- Leads round the wearer's right hip, from the front belt to a beam behind the waist, and ties the hip drive's module to both.
- Datum: body's midline, hip axis (y 0, back positive) and belt's centre line (height 0).
- Hip module: flat plate 183 mm out at height 0, leaning inward 10° as it rises. Four M4 about the hip axis (height 22.5), along and across a line that leans back 24°: (-12, ±24) and (-29, ±13).
- Waist beam: front face at y 123; M5 carriage bolt 139 mm out, height 0. The bolt is slackened from behind only, to set the hip up to 10 mm further in or 33 mm further out. A lumbar plate lies in front of the beam, in the same layer as this part, and ends 86 mm out.
- Belt post at the front edge, y -43: M3 at y -38, heights -11 and 14.
- Shoulder strap, 24 wide, comes down at y 121, 118 to 142 mm out, and loops on.
- The thigh joint moves just below.
- Hip pad: 8 mm foam, glued on the wearer's side over the M4 screws, with a hole for the carriage bolt's head, which is 3 mm high.
- Load: 285 N fore and aft at the bolt.
- 200 a year.

The hip's plate and the beam's face stand square to each other, with a hip in between. One strip of sheet, rolled round the corner at 34 mm radius, joins them with nothing for the wearer to feel: the bolt's head, 3 mm high, lies sunk in the 8 mm foam.

The bolt sits 42 mm inboard of the middle of the sheet on the hip plate, so 285 N bends the corner with 12 N m. In 4 mm sheet, 50 mm high, that is 12,000 / 133 = 90 MPa. This is why I choose 7075, cut by laser and then rolled.

The bolt's hole is a 5.5 mm square, which holds the carriage bolt's neck while the nut is turned from behind. A lug rises above the belt for the shoulder strap, with a slot 26 x 5 mm and a strip of 5.2 mm over it to fold the webbing round. Sharp from the laser, the strip's long edges would chafe the webbing, so all four are rounded with a radius of 1 mm while the sheet is still flat.

Toward the hip the lower edge steps up by 6 mm, clear of the thigh joint. All the screws are countersunk, their holes drilled in a jig.

CAD program (CadQuery, mm):

```python
"""Belt anchor right."""

import math
import cadquery as cq

HIP_X, HIP_Z = 193, 377  # middle of a hip drive's output face
CANT = 10  # hip modules and struts lean inward
RAKE = 24  # the struts lean back
CLEAR = {2: 2.2, 2.5: 2.7, 3: 3.4, 4: 4.5, 5: 5.5, 6: 6.6}
SUNK_HEAD = 2.24
FRAME_IN = -10.5
INNER_PLATE_T = 4
ANCHOR_SCREWS = [(x, side * y) for x, y in ((-12, 24), (-29, 13)) for side in (1, -1)]
SHEET_T = 4
SHEET_BAR_W = 5.2
SHEET_BAR_R = 1  # on the long edges of the strip that the webbing goes round
SLOT_W = 5
BELT_H, BELT_Z = 50, 352
LUMBAR_Y = 119
BEAM_BOLT_X = 139
ANCHOR_Y, ANCHOR_R, ANCHOR_END, ANCHOR_FRONT, ANCHOR_SHOULDER = LUMBAR_Y + SHEET_T / 2, 34, 100, -43, 173  # y of the rear flat's middle, the bend's radius, x of the inner end, y of the front edge, x where the lug's shoulder starts
ANCHOR_TOP = 385
ANCHOR_LUG = 404
ANCHOR_RELIEF = 6
POST_SCREW_Y = -38
POST_SCREWS_Z = (341, 366)
STRAP_BAR_Z = BELT_Z + BELT_H / 2 + SLOT_W + SHEET_BAR_W / 2
STRAP_EDGES = [(786, 64, 105), (770, 75, 115), (745, 83, 123), (700, 90, 130), (600, 91, 131), (548, 88, 126), (537, 95, 120), (400, 118, 142), (360, 118, 142)]  # z, inner and outer edge


def cos(angle):
    return math.cos(math.radians(angle))


def sin(angle):
    return math.sin(math.radians(angle))


def rounded(workplane, corners):
    """A polygon whose corners (x, y, r) have their own radii."""
    for k, (x, y, r) in enumerate(corners):
        at = cq.Vector(x, y)
        before, after = corners[k - 1], corners[(k + 1) % len(corners)]
        a, b = ((cq.Vector(p[0], p[1]) - at).normalized() for p in (before, after))
        half = a.getAngle(b) / 2
        start, end = (at + way * (r / math.tan(half)) for way in (a, b))
        workplane = workplane.lineTo(start.x, start.y) if k else workplane.moveTo(start.x, start.y)
        if r:
            middle = at + (a + b).normalized() * (r / math.sin(half) - r)
            workplane = workplane.threePointArc((middle.x, middle.y), (end.x, end.y))
    return workplane.close()


def sunk_holes(body, plane, points, d):
    """Seats and clearance for ISO 10642 screws, down from the plane."""
    return body.copyWorkplane(cq.Workplane(plane)).pushPoints(points).cskHole(CLEAR[d], SUNK_HEAD * d, 90, depth=SHEET_T)


def hip_plane():
    up = cq.Vector(-sin(CANT), 0, cos(CANT))
    return cq.Plane(origin=(HIP_X, 0, HIP_Z), xDir=up * cos(RAKE) + cq.Vector(0, sin(RAKE), 0), normal=(cos(CANT), 0, sin(CANT)))


def anchor_plane():
    """On the left hip's inner plate: x runs outward, y back, and z up the plate."""
    origin = hip_plane().toWorldCoords((0, 0, FRAME_IN - INNER_PLATE_T))
    return cq.Plane(origin=origin, xDir=(cos(CANT), 0, sin(CANT)), normal=(-sin(CANT), 0, cos(CANT)))


def anchor_pattern():
    """The anchor's front view, with its slots, as a long prism."""
    low, high = BELT_Z - BELT_H / 2, BELT_Z + BELT_H / 2
    strap_in, strap_out, bar_top = STRAP_EDGES[-1][1] - 1, STRAP_EDGES[-1][2] + 1, STRAP_BAR_Z + SHEET_BAR_W / 2
    front_view = [(ANCHOR_END, low, 3), (172, low, 4), (180, low + ANCHOR_RELIEF, 2), (200, low + ANCHOR_RELIEF, 0), (200, ANCHOR_TOP, 0), (ANCHOR_SHOULDER, ANCHOR_TOP, 3),
                  (159, ANCHOR_LUG, 8), (strap_out, ANCHOR_LUG, 4), (strap_out, bar_top, 0), (strap_in, bar_top, 0), (strap_in, bar_top + 2, 1),
                  (strap_in - 4.5, bar_top + 2, 3), (strap_in - 4.5, high, 3), (ANCHOR_END, high, 3)]
    pattern = rounded(cq.Workplane("XZ"), front_view).extrude(200, both=True)
    strap_slot = (
        cq.Workplane("XZ", origin=((strap_in + strap_out) / 2, 0, bar_top - SHEET_BAR_W - SLOT_W / 2))
        .rect(strap_out - strap_in, SLOT_W)
        .extrude(200, both=True)
        .edges("|Y")
        .fillet(1)
    )
    bolt_hole = (  # for the carriage bolt's neck
        cq.Workplane("XZ", origin=(BEAM_BOLT_X, 0, BELT_Z))
        .rect(CLEAR[5], CLEAR[5])
        .extrude(200, both=True)
        .edges("|Y")
        .fillet(0.6)
    )
    pattern = pattern.cut(strap_slot).cut(bolt_hole)
    for x, z, *size in ((152, 394.5, 12, 6.5), (164, 382, 6.5, 4.5)):  # spare slots for other harnesses
        pattern = pattern.cut(cq.Workplane("XZ", origin=(x, 0, z)).slot2D(*size).extrude(200, both=True))
    return pattern


def anchor_faces():
    """The middle surface of the sheet: the side flat, the bend and the rear flat."""
    plane = anchor_plane()
    side_x, bend_y = -SHEET_T / 2, ANCHOR_Y - ANCHOR_R
    bend_x = side_x - ANCHOR_R
    core = (
        cq.Workplane(plane)
        .moveTo(side_x, ANCHOR_FRONT)
        .lineTo(side_x, bend_y)
        .threePointArc((bend_x + ANCHOR_R * cos(45), bend_y + ANCHOR_R * sin(45)), (bend_x, ANCHOR_Y))
        .lineTo(-130, ANCHOR_Y)
        .lineTo(-130, ANCHOR_FRONT)
        .close()
        .extrude(200, both=True)
        .intersect(anchor_pattern())
    )
    return [
        core.faces(cq.selectors.DirectionMinMaxSelector(plane.xDir, True)).val(),
        core.faces("%CYLINDER").faces(">Y").val(),
        core.faces(">Y").val(),
    ]


def make_belt_anchor_left():
    """Goes round the hip from the front belt to the waist beam, and takes a shoulder strap. Its origin is on the body's midline, level with the hip axis from front to back, and 352 mm under the belt's centre line."""
    _, strap_in, strap_out = STRAP_EDGES[-1]
    layers = [face.thicken(t) for face in anchor_faces() for t in (SHEET_T / 2, -SHEET_T / 2)]
    anchor = cq.Workplane(obj=layers[0].fuse(*layers[1:]).clean())

    # rounds the strip's long edges; 0.05 keeps the cut off the sheet's own faces, which begin to bend here
    bar = cq.Workplane("YZ", origin=(strap_in - 1, ANCHOR_Y, STRAP_BAR_Z))
    length = strap_out - strap_in + 2
    core = bar.rect(SHEET_T - 0.05, SHEET_BAR_W + 0.05).extrude(length).edges("|X").fillet(SHEET_BAR_R)
    middle = bar.rect(SHEET_T - 2 * SHEET_BAR_R, SHEET_BAR_W + 2).extrude(length)
    rounding = bar.rect(SHEET_T + 2, SHEET_BAR_W + 1).extrude(length).cut(core).cut(middle)
    anchor = anchor.cut(rounding)

    # post screws, from the hip's inner plate
    plane = anchor_plane()
    post_plane = cq.Plane(origin=plane.origin, xDir=(0, 1, 0), normal=plane.xDir)
    post_screws = [(POST_SCREW_Y, (z - plane.origin.z) / cos(CANT)) for z in POST_SCREWS_Z]
    anchor = sunk_holes(anchor, post_plane, post_screws, 3)

    # anchor screws, from the wearer's side
    hip = hip_plane()
    inside = cq.Plane(origin=hip.toWorldCoords((0, 0, FRAME_IN - INNER_PLATE_T - SHEET_T)), xDir=hip.xDir, normal=hip.zDir * -1)
    return sunk_holes(anchor, inside, ANCHOR_SCREWS, 4)


result = make_belt_anchor_left().mirror("YZ")
```
